A toy skeleton's left arm is driven by an upright wire. This carrier joins the wire to a crankpin and makes it rock. Datum: the crankpin's axis, straight below the wire; forward and up positive.

- Crankpin 3 mm, turning at 100 rpm. A web stands 5.5 mm outboard of the wire, and the next carrier begins about 9 mm inboard.
- A guide plate's near face is 7.5 mm inboard, and a pin head of the next carrier passes 5.4 mm inboard. A pin that runs in its slot is pressed in at 31.5 forward, 21.5 up, with a 3 mm shank 7 mm long.
- Within the plate's plane nothing may reach more than 5.5 mm from the crankpin's axis.
- Wire 1.6 mm; its foot is set between 5.5 and 10.5 mm up and then clamped, with a hex key from the front that passes below the pin's arm.
- Worst load: 3.5 N on the wire, 125 mm from the crankpin, which puts 12 N on the guide pin.
- Indoors; one a year.

The wire must stay square to the crank, so the hub uses the length there is: 14.2 mm. With a reamed 3.1 mm bore it can tilt by only 0.1 / 14.2, or 0.4°. At 9 mm across, the hub stays inside the 5.5 mm radius beside the guide.

A stem 23 mm high holds the wire in a drilled 1.7 mm socket. The socket's floor is 5 mm up, which leaves 0.5 mm below the wire's lowest setting. A brass insert in the front, 11.5 mm up, takes the M3 clamp screw. The tail leaves the stem above it, so the key has a free way.

The tail is 7 mm high and 10.6 mm wide. The guide pin's 12 N acts 26 mm from the stem: 312 / 86.6 = 3.6 MPa, which is low for PETG.

The part is printed lying on its outboard side. The layers then lie in the plane in which tail and stem are bent, and the load does not peel them apart.

CAD program (FreeCAD, mm):

```python
"""Left arm follower."""

import FreeCAD as App
import Part
from FreeCAD import Vector

INSERT_D = 4
INSERT_L = 4
SLOT_X = {"leg": 10.5, "arm": 28.5}
CRANKPIN_L = 40
WEB_T = 4
RUNNING_BORE = 3.1  # of bushes and followers
END_PLAY = 0.2
HUB_D, FOLLOWER_FACE = 9, 5.3  # the face toward the guide, from the wire
STEM_BACK, STEM_H, STEM_R = 3, 23, 1.5
SOCKET_BORE = 1.7
SOCKET_FLOOR = 5
TAIL = {"leg": (26.5, 13), "arm": (31.5, 21.5)}
TAIL_W, TAIL_ROOT = 7, {"leg": 2, "arm": 19}
CLAMP_Z = {"leg": 19, "arm": 11.5}  # above or below the tail, where the key passes it
CLAMP_FACE = 5.5
CLAMP_WAY = 3.2
PIN_D = 3
LEAD_IN = 0.3
WEB_X = CRANKPIN_L - WEB_T / 2  # outer faces of the end webs
GUIDE_X = sum(SLOT_X.values()) / 2
TO_GUIDE = {"leg": 1, "arm": -1}  # outward or inward
HUB_END = GUIDE_X - SLOT_X["leg"] - END_PLAY / 2  # the two followers of a crankpin fill it from web to web
FOLLOWER_BACK = {"leg": SLOT_X["leg"] - WEB_T / 2 - END_PLAY, "arm": WEB_X - WEB_T - END_PLAY - SLOT_X["arm"]}


def cross_hole(y, z, d, xs, lead_in=LEAD_IN):
    """A hole along x from xs[0] to xs[1], with a lead-in at its first mouth."""
    mouth, along = Vector(xs[0], y, z), Vector(xs[1] - xs[0], 0, 0)
    hole = Part.makeCylinder(d / 2, abs(xs[1] - xs[0]), mouth, along)
    if lead_in:
        hole = hole.fuse(Part.makeCone(d / 2 + lead_in, d / 2, lead_in, mouth, along))
    return hole


def insert_seat(x, y, z, way, depth):
    """From a face that looks along y: the seat of an M3 insert, and its screw's way on to that depth."""
    mouth, inward = Vector(x, y, z), Vector(0, -way, 0)
    seat = Part.makeCylinder(INSERT_D / 2, INSERT_L, mouth, inward)
    return seat.fuse(Part.makeCylinder(CLAMP_WAY / 2, depth, mouth, inward))


kind = "arm"
side = -1

way = side * TO_GUIDE[kind]
back, face, end = -way * FOLLOWER_BACK[kind], way * FOLLOWER_FACE, way * HUB_END
root, tail = Vector(back, CLAMP_FACE - TAIL_W / 2, TAIL_ROOT[kind]), Vector(back, *TAIL[kind])

stem = Part.makeBox(face - back, STEM_BACK + CLAMP_FACE, STEM_H, Vector(back, -STEM_BACK, 0))
stem = stem.makeFillet(STEM_R, [e for e in stem.Edges if e.BoundBox.XLength > 1])

along = (tail - root).normalize() * (TAIL_W / 2)
across = Vector(1, 0, 0).cross(along)
outline = Part.Wire([
    Part.LineSegment(root + across, tail + across).toShape(),
    Part.Arc(tail + across, tail + along, tail - across).toShape(),
    Part.LineSegment(tail - across, root - across).toShape(),
    Part.Arc(root - across, root - along, root + across).toShape(),
])
arm = Part.Face(outline).extrude(Vector(face - back, 0, 0))

hub = Part.makeCylinder(HUB_D / 2, end - back, Vector(back, 0, 0), Vector(1, 0, 0))
part = stem.fuse(arm).fuse(hub).removeSplitter()

for mouth in (back, end):
    part = part.cut(cross_hole(0, 0, RUNNING_BORE, (mouth, 0)))
part = part.cut(cross_hole(*TAIL[kind], PIN_D, (face, back)))
part = part.cut(insert_seat(0, CLAMP_FACE, CLAMP_Z[kind], 1, CLAMP_FACE))

top, down = Vector(0, 0, STEM_H), Vector(0, 0, -1)
socket = Part.makeCylinder(SOCKET_BORE / 2, STEM_H - SOCKET_FLOOR, top, down)
socket = socket.fuse(Part.makeCone(SOCKET_BORE / 2 + 2 * LEAD_IN, SOCKET_BORE / 2, 2 * LEAD_IN, top, down))
part = part.cut(socket)

result = part
Part.show(result)
```
